Lid for the small gearbox that turns a robot's side brush. It closes the gear room, carries the motor and keeps the gears at their heights. Origin: brush axis at the gearbox's underside, z up, in mm.

- Case rim at z 14. Its outline is a belt round circles of radius 15.4 at (0, 0), 11.7 at (16, 0), 11.7 at (13.9, 11.8) and 13 at (5.4, 20.3).
- Case and lid share two screws, 2.6 thread, at (31, 7) and (−15.5, 15.5).
- Motor on top, centred at (5.4, 20.3): 24.4 across, locating boss 6 × 1.2, two M2 threads 17 apart on a 45° line.
- Fixed gear pins, 2 across, end at z 14.8, at (13.9, 11.8) and (16, 0). The second takes 10 N sideways.
- Upper gear faces: z 13 at (13.9, 11.8), 9.7 at (16, 0), 6.4 at (0, 0). The last has a moulding gate up to 3 across in its middle.
- Dust and hair outside.
- 50,000 a year.

The pins are held only at their feet in the case, so the lid has to steady their upper ends against the 10 N from the last mesh. Two 2 mm through holes do this, and the pins fill them, which keeps dust and hair out. ISO 2338 allows a 14 mm pin ±0.5 mm in length, so the pins end between z 14.3 and 15.3: always inside the lid, and at least 0.3 mm below its top, where the motor overlaps one of the holes. Blind holes under 0.8 mm of skin would end at z 14.8, and a long pin would hold the lid up to 0.5 mm off the rim and let dust in.

It is a flat ABS moulding, 1.6 mm thick, with the case's outline and two ears for the shared screws. ABS holds its size well enough for gear centres, and no gear turns in it.

Each gear has a stop 0.15 mm above it. Round the two pins these are 4.4 mm posts. Over the output gear it is a ring, 7.5 mm outside and 4.5 mm inside, that reaches down to z 6.55. The ring bears outside the gate's mark, so a proud gate can't press the gear down or rub.

A 6.1 mm hole centres the motor's boss, and two 2.2 mm holes pass its screws from below.

The model, in FreeCAD:

```python
"""Brush gearbox lid."""

import math
import FreeCAD as App
import Part
from FreeCAD import Vector

THIN = 1.6
RIB_DRAFT = 0.6
SIDES = (1, -1)  # right, left
CLEAR = 2.9
GEAR_STEP = 3.3
GEAR_PIN = 2
GEAR_PLAY = 0.15
MOTOR_SCREWS = 17
BRUSH_TRAIN = [(0.5, 12, 36), (0.5, 12, 36), (0.5, 12, 52)]
BRUSH_BOX_H = 14
BRUSH_EARS = [(31, 7), (-15.5, 15.5)]


def step_from(point, length, angle):
    return point[0] + length * math.cos(math.radians(angle)), point[1] + length * math.sin(math.radians(angle))


def belted(*circles):
    """The outline of a belt round circles (x, y, radius), given anticlockwise."""
    rings = [((x, y), r) for x, y, r in circles]
    pairs = list(zip(rings, rings[1:] + rings[:1]))
    normals = [math.degrees(math.atan2(b[1] - a[1], b[0] - a[0]) - math.acos((ra - rb) / math.dist(a, b))) for (a, ra), (b, rb) in pairs]
    edges = []
    for ((a, ra), (b, rb)), before, after in zip(pairs, normals[-1:] + normals, normals):
        arc = [Vector(*step_from(a, ra, before + (after - before) % 360 * k), 0) for k in (0, 0.5, 1)]
        edges.append(Part.Arc(*arc).toShape())
        edges.append(Part.LineSegment(arc[2], Vector(*step_from(b, rb, after), 0)).toShape())
    return Part.Face(Part.Wire(edges))


def plate(outline, start, end):
    return outline.translated(Vector(0, 0, start)).extrude(Vector(0, 0, end - start))


def peg(d, start, end, place=(0, 0), draft=RIB_DRAFT):
    """A round peg down from start, where it is true to size, to end; it narrows on the way by the draft."""
    height = start - end
    return Part.makeCone(d / 2, d / 2 - height * math.tan(math.radians(draft)), height, Vector(*place, start), Vector(0, 0, -1))


def bore(d, start, end, *places):
    return [Part.makeCylinder(d / 2, end - start, Vector(*place, start)) for place in places]


def centre_distance(stage):
    return stage[0] * (stage[1] + stage[2]) / 2


BRUSH_SHAFTS = [(centre_distance(BRUSH_TRAIN[2]), 0), (0, 0)]
BRUSH_SHAFTS = [step_from(BRUSH_SHAFTS[0], centre_distance(BRUSH_TRAIN[1]), 100), *BRUSH_SHAFTS]
BRUSH_SHAFTS = [step_from(BRUSH_SHAFTS[0], centre_distance(BRUSH_TRAIN[0]), 135), *BRUSH_SHAFTS]
BRUSH_MOTOR_SCREWS = [step_from(BRUSH_SHAFTS[0], side * MOTOR_SCREWS / 2, 45) for side in SIDES]
BRUSH_LEVELS = [BRUSH_BOX_H - 1 - k * GEAR_STEP for k in range(3)]  # upper face of each wheel


def brush_box_outline():
    motor, first, second, output = BRUSH_SHAFTS
    return belted((*output, 15.4), (*second, 11.7), (*first, 11.7), (*motor, 13))


top = BRUSH_BOX_H + THIN
lid = plate(brush_box_outline(), BRUSH_BOX_H, top)
pads = [plate(belted((*ear, 3.6), (8, 8, 6)), BRUSH_BOX_H, top) for ear in BRUSH_EARS]
for shaft, level in zip(BRUSH_SHAFTS[1:3], BRUSH_LEVELS):
    pads.append(peg(4.4, BRUSH_BOX_H, level + GEAR_PLAY, shaft))
ring_end = BRUSH_LEVELS[2] + GEAR_PLAY
pads.append(peg(7.5, BRUSH_BOX_H, ring_end).cut(peg(4.5, BRUSH_BOX_H, ring_end, draft=-RIB_DRAFT)))  # thrust ring, clear of the gear's gate
lid = lid.multiFuse(pads).removeSplitter()

holes = bore(GEAR_PIN, 0, top, *BRUSH_SHAFTS[1:3])  # right through, so that a long pin can't lift the lid
holes += bore(6.1, BRUSH_BOX_H, top, BRUSH_SHAFTS[0])
holes += bore(2.2, BRUSH_BOX_H, top, *BRUSH_MOTOR_SCREWS)
holes += bore(CLEAR, BRUSH_BOX_H, top, *BRUSH_EARS)
lid = lid.cut(holes)

result = lid
Part.show(result)
```
